The turning head of a foundry manipulator stands on this part, which passes the head's load to a slewing spindle. Heights run from its top face, z = 0.

- Head: a 40 mm floor plate on the top face, held by six M16 × 70 screws put in from above, on a 268 mm circle at 0°, ±27°, 180° and 180 ± 27°.
- Spindle: steel, 130 mm in diameter up to z = 0. The joint is permanent and flush.
- Bearing: the inner ring's upper face lies at z = −50.
- Seal: a lip for a 170 mm shaft runs at about z = −42.
- Fixed housing: 225 mm across, its top at z = −29.
- Stop lug: 40 mm wide, fixed for good at z = −25, 115 to 155 mm from the axis, at 240°.
- Twelve M12 socket screws, heads 18 mm across, lie below on a 248 mm circle, the first at 15°. They are tightened with this part in place.
- Load: 13 kN m overturning.
- Quantity: 50 a year.

One piece has to be flange, seal track and bearing abutment. I cut it as a ring from S355 plate and turn both sides. Welding on the spindle and the stop lug then pulls it out of true, so I leave 1 mm on the top face, the seal track and the bearing face, and turn these to size after welding, with the spindle running true. The program shows the finished sizes.

The flange is 310 mm across and 25 mm thick, which leaves 4 mm above the fixed housing. Six tapped M16 holes go right through it. A hub 170 mm in diameter reaches down for the seal, and a 150 mm step ends at z = −50 on the bearing's inner ring.

The 130 mm bore guides the spindle over 29 mm. Above that it opens into a 20 mm bevel: the weld lies in this groove and can be ground flush, so the head sits flat.

Twelve 19 mm holes stand over the housing's screws. An 18 mm head passes through them, so the slew unit can be bolted down from above.

The part in build123d (millimetres):

```python
"""Slew table."""

import math
from build123d import *

COLLAR_CIRCLE = 248
COLLAR_SCREWS = 12
TOP_BEARING = (130, 200, 45, 34)
TOP_CUP_Z = 1080
SEAL_D = 170
HEAD_Z = 1175
TABLE_D, TABLE_T, TABLE_CIRCLE = 310, 25, 268
TABLE_BEVEL = 20  # the spindle's weld fills the bevel in opposed passes and is ground flush under the head floor
TABLE_BOLTS, DRIVER_HOLE = [side + a for side in (0, 180) for a in (-27, 0, 27)], 19  # screws from inside the head; the collar screws pass through the table


def polar(r, angle):
    return r * math.cos(math.radians(angle)), r * math.sin(math.radians(angle))


COLLAR_HOLES = [polar(COLLAR_CIRCLE / 2, (k + 0.5) * 360 / COLLAR_SCREWS) for k in range(COLLAR_SCREWS)]
TABLE_HOLES = [polar(TABLE_CIRCLE / 2, a) for a in TABLE_BOLTS]


def boss(d, z0, z1, mode=Mode.ADD):
    with Locations((0, 0, (z0 + z1) / 2)):
        Cylinder(d / 2, abs(z1 - z0), mode=mode)


def bore(d, z0, z1):
    boss(d, z0, z1, Mode.SUBTRACT)


def holes(d, z0, z1, places):
    with Locations(*places):
        bore(d, z0, z1)


def lead_in(part, size, *rims):
    """Chamfers the round edges (diameter, z)."""
    chamfer([e for e in part.edges().filter_by(GeomType.CIRCLE) if any(abs(2 * e.radius - d) < 0.005 and abs(e.arc_center.Z - z) < 0.005 for d, z in rims)], size)


foot = TOP_CUP_Z + TOP_BEARING[2] - HEAD_Z
with BuildPart() as table:
    boss(TABLE_D, -TABLE_T, 0)
    boss(SEAL_D, foot + 3, 0)  # the seal runs here
    boss(TOP_BEARING[0] + 20, foot, 0)
    bore(TOP_BEARING[0], foot, 0)
    lead_in(table, 1, (TABLE_D, 0), (TABLE_D, -TABLE_T), (SEAL_D, foot + 3), (TOP_BEARING[0], foot))
    lead_in(table, TABLE_BEVEL, (TOP_BEARING[0], 0))  # weld groove
    holes(16, -TABLE_T, 0, TABLE_HOLES)
    holes(DRIVER_HOLE, -TABLE_T, 0, COLLAR_HOLES)

result = table.part
```
